A welded battery pack on a small vehicle needs its upper half. The pack also serves as a shelf for the units above it. Coordinates start at the pack's middle, with z = 0 at the seam.

1. The lower half is a 60.4 mm square of ABS with 3 mm corners and 0.9 mm walls. Tabs inside its walls rise 1.5 mm above the seam and centre the upper half. The joint is permanent.
2. Three cells, 14.5 mm in diameter, lie along x at y = -14.5, 0 and 14.5 mm. Their crowns reach z = 13.4 mm.
3. Units above stand on z = 15 mm. Their rails, with 4.08 mm heads 3 mm high, slide in along x at y = -25 and +25 mm. They weigh about 3 N together. Between y = -12.5 and 17.5 mm they leave the shelf free only from x = -8.5 to 7.6 mm.
4. Two brass plug sockets, 3.6 mm in diameter and 5.6 mm long, stand 7.5 mm apart. Each has a 1.2 mm tail, 2 mm long, for a lead inside. They must resist repeated plugging.

Volume: 1,000 a year.

The tight spot is the height: only 1.6 mm lies between the cells' crowns and the shelf. A 1.3 mm roof just fits. The grooves need 3.2 mm, so they run outside the outer cells, which end at y = 21.75 mm. There the roof steps down and leaves 1.1 mm under each groove.

The sockets are longer than the roof is thick. I put them over the valley between two cells, at y = 7.25 mm, and raise bosses 3.5 mm above the shelf. Each socket stands on a 0.8 mm floor, and its tail passes through to be staked below. Plugging in pushes on that floor, and pulling out is taken by the stake.

The material is ABS, so that it welds to the lower half. A flat rim would spread the welder's power over its whole 0.9 mm width, and melt late and in patches. So a ridge runs all round on the middle of the rim, 0.5 mm wide and 0.35 mm high, with a tip of only 0.05 mm where the melt starts. The model shows it as moulded, below z = 0; the weld melts it into the joint. The lid is injection moulded, and two slides form the grooves, which run through from side to side with flared ends.

The model, in CadQuery:

```python
"""Battery lid."""

import math
import cadquery as cq

GRID = 15
GROOVE, MOUTH, GROOVE_MID = 4, 3, 2.1
FLAT_DEPTH = 3.2  # depth of the grooves, down to their flat floor
LEAD_IN, LEAD_L = 0.3, 0.6  # the ends of the grooves are flared
DRAFT = 0.6
SOCKET_L = 5.6
SOCKET_SEAT = 3.65
STAKE_FLOOR = 0.8
TAIL_HOLE = 1.3
ROW_PITCH = 7.5
PACK_W = 60.4
PACK_WALL = 0.9
PACK_FLOOR = 1.3
PACK_R = 3
CELL_D = 14.5
PACK_GROOVE_Y = 25
PACK_BOSS_H = 3.5
RIDGE_W, RIDGE_H, RIDGE_TIP = 0.5, 0.35, 0.05  # the energy director on the rim, which the weld melts down
PACK_SOCKETS = [(-ROW_PITCH / 2, CELL_D / 2), (ROW_PITCH / 2, CELL_D / 2)]


def drafted(width, radius, z, height, draft=DRAFT):
    """A rounded square box that narrows from the level z over height, upward or downward."""
    outline = cq.Sketch().rect(width, width).vertices().fillet(radius)
    return cq.Workplane("XY", origin=(0, 0, z)).placeSketch(outline).extrude(height, taper=draft)


def keyhole(d, neck):
    """The section of a groove, from above the face at y = 0 inward."""
    return (
        cq.Sketch()
        .push([(0, GROOVE_MID)])
        .circle(d / 2)
        .reset()
        .push([(0, (GROOVE_MID - 1) / 2)])
        .rect(neck, GROOVE_MID + 1)
        .reset()
        .clean()
    )


def pack_groove():
    """What a groove takes away: it runs along x, and both its ends are flared."""
    end = cq.Plane(origin=(-PACK_W / 2, PACK_GROOVE_Y, GRID), xDir=(0, -1, 0), normal=(1, 0, 0))
    flare = (
        cq.Workplane(end)
        .placeSketch(keyhole(GROOVE + 2 * LEAD_IN, MOUTH + 2 * LEAD_IN))
        .extrude(LEAD_L + 0.1, taper=math.degrees(math.atan(LEAD_IN / LEAD_L)))
    )
    depth = cq.Workplane("XY", origin=(0, PACK_GROOVE_Y, GRID - FLAT_DEPTH / 2)).box(PACK_W, GRID, FLAT_DEPTH)
    return (
        cq.Workplane(end)
        .placeSketch(keyhole(GROOVE, MOUTH))
        .extrude(PACK_W)
        .union(flare)
        .union(flare.mirror("YZ"))
        .intersect(depth)
    )


PACK_SEAT_Z = GRID + PACK_BOSS_H - SOCKET_L


def socket_cones(z, d, height, end_d):
    """A cone at each socket, from the level z over height, upward or downward."""
    cone = cq.Solid.makeCone(
        d / 2, end_d / 2, abs(height), cq.Vector(0, 0, 0), cq.Vector(0, 0, math.copysign(1, height))
    )
    return (
        cq.Workplane("XY", origin=(0, 0, z))
        .pushPoints(PACK_SOCKETS)
        .eachpoint(lambda loc: cone.moved(loc), useLocalCoordinates=True)
    )


def weld_ridge():
    """It stands on the middle of the rim, all round, and narrows downward to its tip."""
    middle, radius = PACK_W - PACK_WALL, PACK_R - PACK_WALL / 2
    lean = math.degrees(math.atan((RIDGE_W - RIDGE_TIP) / 2 / RIDGE_H))
    outer = drafted(middle + RIDGE_W, radius + RIDGE_W / 2, 0, -RIDGE_H, lean)
    return outer.cut(drafted(middle - RIDGE_TIP, radius - RIDGE_TIP / 2, -RIDGE_H, RIDGE_H, lean))


def make_battery_lid():
    room = drafted(PACK_W - 2 * PACK_WALL, PACK_R - PACK_WALL, 0, GRID - PACK_FLOOR)
    # the ceiling is lower under the grooves
    under_groove = cq.Workplane("XY", origin=(0, PACK_GROOVE_Y - 3.1, GRID - FLAT_DEPTH - 1.1)).box(
        2 * PACK_W, PACK_W, FLAT_DEPTH + 1.1, centered=(True, False, False)
    )
    room = room.cut(under_groove).cut(under_groove.mirror("XZ"))

    groove = pack_groove()
    tail_holes = (
        cq.Workplane("XY", origin=(0, 0, PACK_SEAT_Z))
        .pushPoints(PACK_SOCKETS)
        .circle(TAIL_HOLE / 2)
        .extrude(-STAKE_FLOOR)
    )
    # each socket stands on a floor, and its tail is staked under it
    return (
        drafted(PACK_W, PACK_R, 0, GRID)
        .cut(room)
        .cut(groove)
        .cut(groove.mirror("XZ"))
        .union(socket_cones(GRID, 6.4, PACK_BOSS_H, 6.2))
        .union(socket_cones(GRID, 5.3, -(GRID - PACK_SEAT_Z + STAKE_FLOOR), 5.2))
        .cut(socket_cones(PACK_SEAT_Z, SOCKET_SEAT, SOCKET_L, SOCKET_SEAT + 0.1))
        .cut(tail_holes)
        .union(weld_ridge())
    )


result = make_battery_lid()
```
